- Half of the clamp that holds a helicopter's tail gearbox on its boom; two halves face each other.
- Boom: 12 mm outside, thin-walled. On each side it has a slot 2.5 wide and 6.5 long, centred 9 mm from its rear end. A belt inside reaches out to 4.2 mm from the axis.
- Two metal side plates, 20.8 mm high here, press on the halves from outside, 7 mm either side of the boom's axis.
- Four M2 screws cross everything, 4 and 14 mm from the boom's end and 7.7 mm above and below the axis.
- Slackened, the clamp slides to tension the belt. Tightened, it holds about 10 N of belt pull and may not turn.
- Needed: two a year.

Friction holds the clamp along the boom, since it must slide there, and a peg in the boom's slot stops it turning. I print the half in PA12 with the peg in one piece. Nylon also spreads the grip over a wall that a metal edge could dent.

The half is 18 mm long and 19.6 high, with a 6 mm radius groove for the tube. Its flat face stops 0.3 mm short of the middle, so two halves leave a 0.6 mm gap and the screws squeeze the boom before the halves meet. The peg is 2.3 mm across and ends 5 mm from the axis, 0.8 clear of the belt. The 2.2 mm screw holes pass just outside the groove, so the squeeze acts close to the tube. Turned over, the same part serves the other side.

The part in CadQuery (millimetres):

```python
"""Tail block. The left half of the clamp between the tail plates; turned over it is the right one.

x runs forward along the boom's axis, with the boom's rear end at x = -392; y is to the left, z up."""

import cadquery as cq

CLEAR_M2 = 2.2
LEAD_IN = 0.3
BOOM_D = 12
BOOM_KEYS_X = (-383, -58)
BOOM_KEY_D = 2.5
CASE_Y = 7
CASE_H = 19.6
CASE_X = (-392, -374)
SPLIT_GAP = 0.6
CASE_SCREWS = [(x, z) for x in (-388, -378) for z in (-7.7, 7.7)]
SLED_PLAY = 0.2

length = CASE_X[1] - CASE_X[0]


def boom_peg(x):
    """On the left of the boom; it ends clear of the belt."""
    return (
        cq.Workplane("XZ", origin=(x, BOOM_D / 2 - 1, 0))
        .circle((BOOM_KEY_D - SLED_PLAY) / 2)
        .extrude(-1.5)
        .faces("<Y")
        .chamfer(LEAD_IN)
    )


case = cq.Workplane("XY", origin=(CASE_X[0], SPLIT_GAP / 2, 0)).box(
    length, CASE_Y - SPLIT_GAP / 2, CASE_H, centered=(False, False, True)
)
boom = cq.Workplane("YZ", origin=(CASE_X[0], 0, 0)).circle(BOOM_D / 2).extrude(length)
screws = (
    cq.Workplane("XZ", origin=(0, CASE_Y, 0))
    .pushPoints(CASE_SCREWS)
    .circle(CLEAR_M2 / 2)
    .extrude(CASE_Y)
)

result = case.cut(boom).union(boom_peg(BOOM_KEYS_X[0])).cut(screws)
```
